Closing the lower end of a robot leg's electric strut, this piece guides the strut's 25 mm rod. It fits a tube of 70 mm bore and 80 mm outside diameter, and is held by three M6 × 16 countersunk screws through the 5 mm wall, at 60°, 180° and 300°, 10 mm from the tube's end. The rod runs in two press-fitted bushes, 28 mm outside and 15 mm long, with a rubber wiper, 33 × 4 mm, below them. Inside the tube the piece may reach 30 mm up, where a rubber ring is glued to it. If the drive runs on to its end, the rod's carrier pushes against this ring with up to 7 kN. A cloth sleeve, 3 mm thick round the tube, must be kept from slipping off downward. The yearly need is 36, for dusty halls.

Everything here is round, so it is turned from 6061-T6 in two chuckings. The spigot and the bushes' bore are cut in the first, which keeps the rod true to the tube.

The spigot is 69.9 mm in diameter and uses the full 30 mm. With the flange below, that leaves room for both bushes, end to end but for 2 mm, so they guide the rod over 32 mm. The wiper has its own seat, 33 mm wide and 4 mm deep, at the outer face.

At the end stop each M6 screw takes 7 / 3 = 2.3 kN in shear, about 130 MPa on its core. The threads are 13.5 mm deep, and their drillings end 4.5 mm short of the bushes' bore.

The flange is 8 mm thick. Its first 4 mm match the tube's 80 mm; a lip of 85 mm below them catches the edge of the sleeve.

CAD program (build123d, mm):

```python
"""Nose cap."""

import math
from build123d import *

COARSE = {3: 0.5, 4: 0.7, 5: 0.8, 6: 1, 8: 1.25, 10: 1.5, 12: 1.75, 16: 2}
TAP_DRILL = {3: 2.5, 4: 3.3, 5: 4.2, 6: 5, 8: 6.8, 12: 10.2, 16: 14}
LEAD_IN = 0.5
BARREL_D = 80
BORE_D = 70
SPIGOT_PLAY = 0.1
BARREL_SCREWS, BARREL_SCREW_Z = (60, 180, 300), 10  # angles, distance from each end; three M6 bear 29 kN
BARREL_M = 6
BARREL_THREAD = 13.5
NOSE_FLANGE = 8
NOSE_SPIGOT = 30
BUSH_D = 28
WIPER_D = 33
WIPER_T = 4
NOSE_LIP = 85
NOSE_LIP_T = 4
DOWN = (Align.CENTER, Align.CENTER, Align.MAX)


def polar(r, angle):
    return r * math.cos(math.radians(angle)), r * math.sin(math.radians(angle))


def facing(at, way):
    """A place whose z points the given way."""
    return Location(Plane(at, z_dir=way))


def radial(r, angle, z):
    """A place on a round face, its z pointing outward."""
    return facing((*polar(r, angle), z), (*polar(1, angle), 0))


def bore(d, depth):
    """A flat-bottomed hole into the face at the present locations."""
    Cylinder(d / 2, depth, align=DOWN, mode=Mode.SUBTRACT)


def tapped(m, depth):
    """A blind thread, drilled three pitches deeper."""
    bore(m, depth)
    bore(TAP_DRILL[m], depth + 3 * COARSE[m])


def half_section(points):
    """The outline of a turned piece, as (radius, z)."""
    with BuildSketch(Plane.XZ) as sketch:
        Polygon(*points, align=None)
    return sketch.sketch


def rim(d, z, way, size=LEAD_IN):
    """Two points that break the edge at diameter d and height z; way is +1 at a top end, -1 at a bottom end. They run upward."""
    return [(d / 2, z - way * size), (d / 2 - size, z)][::way]


def mouth(d, z, way, size=LEAD_IN):
    """The same at the mouth of a bore."""
    return [(d / 2, z - way * size), (d / 2 + size, z)][::way]


NOSE_OUTSIDE = [*rim(NOSE_LIP, -NOSE_FLANGE, -1, 2), (NOSE_LIP / 2, NOSE_LIP_T - NOSE_FLANGE), (BARREL_D / 2, NOSE_LIP_T - NOSE_FLANGE), (BARREL_D / 2, 0),
                ((BORE_D - SPIGOT_PLAY) / 2, 0), *rim(BORE_D - SPIGOT_PLAY, NOSE_SPIGOT, 1, 1)]
NOSE_INSIDE = [*mouth(WIPER_D, -NOSE_FLANGE, -1), (WIPER_D / 2, WIPER_T - NOSE_FLANGE), (BUSH_D / 2, WIPER_T - NOSE_FLANGE), *mouth(BUSH_D, NOSE_SPIGOT, 1)]

with BuildPart() as cap:
    revolve(half_section([*NOSE_OUTSIDE, *NOSE_INSIDE[::-1]]), Axis.Z)
    with Locations(*[radial(BORE_D / 2, angle, BARREL_SCREW_Z) for angle in BARREL_SCREWS]):
        tapped(BARREL_M, BARREL_THREAD)

result = cap.part
```
